Design the side handle by which a full coffee pot is tipped and poured over a fire. It joins a steel cone whose outside radius is 70.7 mm at the base, the datum, and 50.6 mm at a height of 176 mm. A gloved hand needs room for three fingers, 55 mm long and 30 mm deep. The load is 80 N upward at the middle of the grip, without lasting bend, and the cone's wall is only 0.8 mm thick, so the pull on it should be spread. A carrying wire swings over the handle at 144 mm from a pivot axis 139.5 mm high; nothing may reach beyond 120 mm from the pot's axis. Yearly need: 50,000.

Flames exclude wood and plastic, so the handle is DC01EK enamelling steel, 1.2 mm thick, welded on and enamelled with the pot. A flat strip 20 mm wide would have a section modulus of 4.8 mm³. Turning both edges 7 mm toward the pot raises that more than five times, and the 5 mm edge radius suits the hand.

The grip stands 106 mm from the axis. That leaves 39 mm of depth for the fingers and 62 mm of length along their centre line. The lower arm slopes down 26.5 degrees, so the ends meet the wall 92 mm apart. The 80 N then pushes and pulls the thin wall with about 40 N.

The channel opens toward the pot, so it can be pressed from a blanked strip. Its ends are trimmed to the cone with a 0.25 mm gap for welding. The stress at the roots needs a load test.

CAD program (OpenSCAD, mm):

```openscad
// Handle.

$fn = 96;

RIM_Z = 176;
NECK_R = 50.6;
TAPER = 6.5;
HANDLE_GAP = 0.25;
HANDLE_T = 1.2;
HANDLE_W = 20;
HANDLE_DEPTH = 7;
HANDLE_EDGE_R = 5;
HANDLE_X = -106;
HANDLE_TOP = 154;
HANDLE_LOW = 80.5;
HANDLE_RISE = 3;
HANDLE_SLOPE = 26.5;
HANDLE_TOP_R = 26;
HANDLE_LOW_R = 19;
HANDLE_ARM = 60;  // each arm before its end is trimmed to the wall
eps = 0.01;

// The cone's outside radius at height z.
function wall_r(z) = NECK_R + (RIM_Z - z) * tan(TAPER);

// A block from x = -depth, with two corners of radius r centred on those of the handle.
module rounded_block(r, depth) {
    flat = HANDLE_W / 2 - HANDLE_EDGE_R;
    step = 360 / $fn;
    polygon([
        [-depth, -flat - r],
        for (a = [-90 : step : 0]) [-HANDLE_EDGE_R + r * cos(a), -flat + r * sin(a)],
        for (a = [0 : step : 90]) [-HANDLE_EDGE_R + r * cos(a), flat + r * sin(a)],
        [-depth, flat + r]
    ]);
}

// The channel section, with its outer face at x = 0 and its open side towards -x.
module handle_section() {
    difference() {
        rounded_block(HANDLE_EDGE_R, HANDLE_DEPTH);
        rounded_block(HANDLE_EDGE_R - HANDLE_T, HANDLE_DEPTH + eps);
    }
}

module bend(r, angle) {
    rotate_extrude(angle = angle)
        translate([r, 0]) handle_section();
}

// A straight length along +y, at distance r from the centre of a bend.
module straight(r, length) {
    translate([r, -eps, 0])
        rotate([-90, 0, 0])
            linear_extrude(length + 2 * eps) handle_section();
}

// The crown of the handle, from its upper end round to its lower.
module handle_sweep(arm = HANDLE_ARM) {
    // from each corner to the ends of its bend
    top_run = HANDLE_TOP_R / tan((90 - HANDLE_RISE) / 2);
    low_run = HANDLE_LOW_R / tan((90 + HANDLE_SLOPE) / 2);

    rotate([90, 0, 0]) {
        translate([HANDLE_X + HANDLE_TOP_R, HANDLE_TOP - top_run]) {
            rotate(90 - HANDLE_RISE) {
                translate([0, top_run - arm])
                    straight(HANDLE_TOP_R, arm - top_run);
                bend(HANDLE_TOP_R, 90 + HANDLE_RISE);
            }
            rotate(180)
                straight(HANDLE_TOP_R, HANDLE_TOP - top_run - HANDLE_LOW - low_run);
        }
        translate([HANDLE_X + HANDLE_LOW_R, HANDLE_LOW + low_run]) {
            rotate(180)
                bend(HANDLE_LOW_R, 90 - HANDLE_SLOPE);
            rotate(270 - HANDLE_SLOPE)
                straight(HANDLE_LOW_R, arm - low_run);
        }
    }
}

module wall() {
    cylinder(h = RIM_Z, r1 = wall_r(0) + HANDLE_GAP, r2 = NECK_R + HANDLE_GAP, $fn = 360);
}

difference() {
    handle_sweep();
    wall();
}
```
